This piece guards a bundle of cables and air lines, 14.3 mm across, where it passes through the hollow reducer that rolls a robot's forearm.

It fixes to the reducer's output: bore 19 mm, two M3 threads on a 27 mm circle, and a raised face 34 mm in diameter, round which another part fits closely. Measured back from that face, the input shaft runs from 17 to 62 mm. It has a 19 mm bore too and runs at up to 3,750 rpm. A fixed plate with an opening 20 mm wide follows from 66 to 70 mm, and the lines must not touch its edges either.

The output rolls ±190°, so the lines twist and rub inside. No seal runs here, and the place is dry. Keep it light, as the elbow carries it.

Between a 14.3 mm bundle and a 19 mm bore there is little room, so the wall has to be thin. The tube is 18.4 mm outside and 16.5 mm inside, a wall of 0.95 mm. That leaves 0.3 mm to the spinning shaft and about 1 mm round the lines.

Such a small gap needs good centring. The first 14 mm below the flange is 18.96 mm in diameter and sits in the output's bore. The 33.5 mm flange stays inside the 34 mm face and takes two M3 screws.

At 74 mm over all, the tube ends 72 mm behind the face, 2 mm past the plate's far side, so the lines meet neither the shaft nor the plate's edge.

With no seal to run on it, hardened steel isn't needed. It is turned from 7075-T6, with its edges broken by 0.3 mm to spare the lines.

The part in build123d (millimetres):

```python
"""Cable tube of J4, the joint that rolls the forearm.

z = 0 is the flange's outer face. The reducer's raised face lies at z = 2, and the tube runs back from it along +Z."""

import math
from dataclasses import dataclass
from build123d import *

STOCK = 2
PLAY = 0.04
CLEARANCE = {3: 3.4, 4: 4.5, 5: 5.5, 6: 6.6, 8: 9, 10: 11}
PITCH = {3: 0.5, 4: 0.7, 5: 0.8, 6: 1, 8: 1.25, 12: 1.5, 20: 1.5}


def under(z, x=0, y=0):
    return Plane((x, y, z), (1, 0, 0), (0, 0, -1))


def polar(radius, angle):
    return radius * math.cos(math.radians(angle)), radius * math.sin(math.radians(angle))


def ring(pcd, count, start=0):
    return tuple(polar(pcd / 2, start + 360 * k / count) for k in range(count))


def polygon(*corners):
    """An outline through corners (x, y) or (x, y, radius), anticlockwise."""
    with BuildSketch() as sketch:
        Polygon(*[c[:2] for c in corners], align=None)
        for x, y, radius in (c for c in corners if len(c) == 3):
            fillet(sketch.vertices().sort_by_distance((x, y, 0))[0], radius)
    return sketch.sketch


def spin(profile, plane=Plane.XY, mode=Mode.ADD):
    """Revolves corners (diameter, height) about the plane's normal."""
    section = Plane(plane.origin, plane.x_dir, -plane.y_dir) * polygon(*[(d / 2, z) for d, z in profile])
    revolve(section.faces(), Axis(plane.origin, plane.z_dir), mode=mode)


@dataclass(frozen=True)
class Holes:
    """Drilled from a plane. tap: threaded depth, d being the thread; sink: counterbore (d, depth); cone: countersink diameter.

    reamed_to: the depth at which the reamer stops in a through hole, and leaves a shoulder."""
    plane: Plane
    at: tuple
    d: float
    depth: float
    tap: float = 0
    sink: tuple = (0, 0)
    cone: float = 0
    ream: bool = False
    blind: bool = False
    reamed_to: float = 0

    @property
    def drill(self):
        return round(self.d - PITCH[self.d], 2) if self.tap else round(self.d - 0.2 * self.ream, 1)

    def apply(self):
        full = self.tap or self.reamed_to or self.depth - (self.ream and self.blind)
        over = 0 if self.blind else 1
        wall = [(self.d, -full), (self.drill, -full), (self.drill, -self.depth - over)] if full < self.depth else [(self.d, -full - over)]
        mouth = [(self.cone, 0), (self.d, (self.d - self.cone) / 2)] if self.cone else [(self.d, 0)]
        if self.sink[0]:
            mouth = [(self.sink[0], -self.sink[1]), (self.d, -self.sink[1])]
        above = 2 * STOCK if self.sink[0] else 1
        with BuildPart() as tool:
            spin([(0, above), (mouth[0][0], above), *mouth, *wall, (0, -self.depth - over - 0.3 * self.drill * self.blind)][::-1])
        add([self.plane.location * Pos(*p) * tool.part for p in self.at], mode=Mode.SUBTRACT)


def clear(plane, at, d, depth, **more):
    return Holes(plane, at, CLEARANCE[d], depth, **more)


def machine(cuts):
    for feature in cuts.values():
        feature.apply()


@dataclass(frozen=True)
class Round:
    """A turned shape along Z from 0: steps (diameter, up to z), outside and inside, with broken edges."""
    outside: tuple
    inside: tuple = ()
    edge: float = 0.4

    @property
    def length(self):
        return self.outside[-1][1]

    def wall(self, way):
        """Corners (diameter, z) of the outside (1) or the inside (-1)."""
        steps = self.outside if way > 0 else self.inside or ((0, self.length),)
        corners = []
        for k, (d, z1) in enumerate(steps):
            z0, broken = steps[k - 1][1] if k else 0, d - 2 * way * self.edge
            proud = [d > 0 and (not 0 <= i < len(steps) or way * (d - steps[i][0]) > 2 * self.edge) for i in (k - 1, k + 1)]
            corners += [(broken, z0), (d, z0 + self.edge)] if proud[0] else [(d, z0)]
            corners += [(d, z1 - self.edge), (broken, z1)] if proud[1] else [(d, z1)]
        return corners

    def apply(self):
        spin(self.wall(1) + self.wall(-1)[::-1])


@dataclass(frozen=True)
class Reducer:
    """Strain wave unit with a crossed roller bearing: output face on z = 0, flange at the back. Bolt circles are (diameter, count, thread)."""
    kind: str
    ratio: int
    od: float
    flange: float
    body: float
    length: float
    bearing: float
    output: float
    gear: float
    fixing: tuple
    driving: tuple
    bore: float
    grams: tuple  # circular spline, roller ring, flexspline, wave generator
    pilot: float = 0  # raised on the output
    dowel: float = 0
    shaft: tuple = (0, 0)  # input shaft: diameter, length behind the back face
    hub: tuple = (0, 0, 0, 0)  # keyed input hub: bore, key, from z, to z
    turn: float = 0  # where the output bolt circle starts
    clock: float = 0  # where the flange's bolt circle starts

    @property
    def holes(self):
        return ring(*self.fixing[:2], self.clock)

    @property
    def taps(self):
        return ring(*self.driving[:2], self.turn)

    @property
    def pin_angle(self):
        return self.turn + 180 / self.driving[1]

    @property
    def pin(self):
        return (polar(self.driving[0] / 2, self.pin_angle),)


R1 = Reducer("hollow size 25", 50, 110, 12, 90, 48, 14, 78, 63.5, (100, 8, 5), (66, 8, 5), 29, (1040, 145, 550, 365), pilot=52, dowel=4, shaft=(42, 21))
R4 = Reducer("hollow size 17", 50, 80, 8, 62, 38, 10, 53, 43, (71, 8, 4), (44, 8, 4), 19, (440, 50, 210, 100), pilot=34, dowel=3, shaft=(25, 21))
TUBE_SCREWS = {R1: ring(37, 2, 90), R4: ring(27, 2, 90)}
TUBE_FLANGE, TUBE_PILOT = 2, 18
J4_TUBE = Round(((33.5, TUBE_FLANGE), (R4.bore - PLAY, TUBE_PILOT - 2), (18.4, 74)), ((16.5, 74),), 0.3)
TUBE_CUTS = {r: {"screws": clear(under(0), screws, 3, TUBE_FLANGE)} for r, screws in TUBE_SCREWS.items()}
shape = J4_TUBE
cuts = TUBE_CUTS[R4]

with BuildPart() as part:
    shape.apply()
    machine(cuts)

result = part.part
```
